Base member of a forklift's sliding mast; the lift cylinder stands on it. 150 a year, indoors.

Datum: x forward from a cross beam's front face, y from the centre, z up from the underside.

- Joins the beam at x = 0 and two cheeks at y = ±388.
- Lift cylinder at x = 221, four M10 screws at ±25, ±50; pushes down with up to 43 kN.
- Two lugs for the reach cylinder hang below at x = 258 to 308, y = ±15.5; up to 16 kN along x.
- Outer rails start at x = 163, |y| = 333 to 388. Inner rails run past at x over 179, |y| = 277 to 332; carriage plates at x over 193, |y| = 234 to 255.
- A cross tie comes down to z = 35.
- Line bundles in 44 mm grommets at (38, 85), (38, 190), (186, 85).
- The lift cylinder's hose, 16 mm thick, comes up outside the plate at (221, 190).
- M8 screws at (242, 86), (264, 86); M5 at (113, 17), (113, 107).

The cylinder's thrust has to cross 776 mm to the cheeks in little height, so this is a thick plate: 30 mm, 5 mm under the tie. Laser-cut S355 welds straight to beam and cheeks; the threads are tapped afterwards.

The outline follows the neighbours. It is full width from the beam to the outer rails at x = 163, then narrows to a nose 180 mm wide that passes between inner rails and carriage plates. The nose ends at x = 310 because the reach cylinder's lugs need metal above them up to 308.

The weakest section runs through two line holes at y = 85. Half the thrust over 303 mm gives 6.5 kN·m on about 206 mm of net width: 6,500,000 / (206 x 30² / 6) = 210 MPa, without counting the beam's help. Mild steel would be near its yield there; S355 is not.

CAD program (CadQuery, mm):

```python
"""Mast foot. The beam's front face, x = 0 in the brief, is at x = 852 here; y and z are the same."""

import cadquery as cq

SIDES = (-1, 1)  # right, left
PITCH = {3: 0.5, 4: 0.7, 5: 0.8, 6: 1, 8: 1.25, 10: 1.5, 12: 1.75, 16: 2, 20: 2.5}
FOOT_WAY_D = 44
FLANGE_W = 55
FLANGE_T = 16
WEB_W = 80
OUTER_X = 1071
OUTER_Y = 360.5
MAST_HALF = WEB_W / 2 + FLANGE_T
OUTER_FACE = OUTER_Y + FLANGE_W / 2
FOOT_Z = 140
FOOT_TOP = 170
BEAM_X = 832
BEAM_T = 20
RAM_X = 1073
RAM_FOOT = [(a * 25, b * 50) for a in SIDES for b in SIDES]
PULLEY_X = 1102
PULLEY_R = 55
CLAMP_POST_SCREWS = [(1094, 86), (1116, 86)]
STAND_X = 890
LINES_Y = 85
LIFT_HOSE_Y = 190
FOOT_WAYS = [(STAND_X, LINES_Y), (PULLEY_X - PULLEY_R - 9, LINES_Y), (STAND_X, LIFT_HOSE_Y)]
LIFT_WIRE_AT = (965, 62)


def both_sides(half):
    """An outline that is symmetric about y = 0, from its left half."""
    return half + [(x, -y) for x, y in reversed(half)]


def tapped(points, z, d, depth):
    """Blind threads: drilled three pitches deeper, to the drill's point."""
    core, floor = round(d - PITCH[d], 1) / 2, -depth - 3 * PITCH[d]
    tool = (
        cq.Workplane("XZ")
        .polyline([(0, 0), (d / 2, 0), (d / 2, -depth), (core, -depth), (core, floor), (0, floor - 0.6 * core)])
        .close()
        .revolve(360, (0, 0, 0), (0, 1, 0))
        .val()
    )
    return (
        cq.Workplane("XY", origin=(0, 0, z))
        .pushPoints(points)
        .eachpoint(lambda loc: tool.moved(loc), True)
    )


rear = OUTER_X - MAST_HALF
top = FOOT_TOP - FOOT_Z

result = (
    cq.Workplane("XY")
    .polyline(both_sides([(BEAM_X + BEAM_T, OUTER_FACE), (rear, OUTER_FACE), (rear, 220), (1162, 90)]))
    .close()
    .extrude(top)
    .edges("|Z")
    .edges(cq.selectors.BoxSelector((rear - 1, -221, -1), (rear + 1, 221, top + 1)))
    .fillet(20)
    .edges("|Z and >X")
    .fillet(15)
    .cut(tapped([(RAM_X + x, y) for x, y in RAM_FOOT], top, 10, 19))
    .cut(tapped(CLAMP_POST_SCREWS, top, 8, 17))
    .cut(cq.Workplane("XY").pushPoints(FOOT_WAYS).circle(FOOT_WAY_D / 2).extrude(top))
    .cut(tapped([(LIFT_WIRE_AT[0], LIFT_WIRE_AT[1] + s * 45) for s in SIDES], top, 5, 12))
)
```
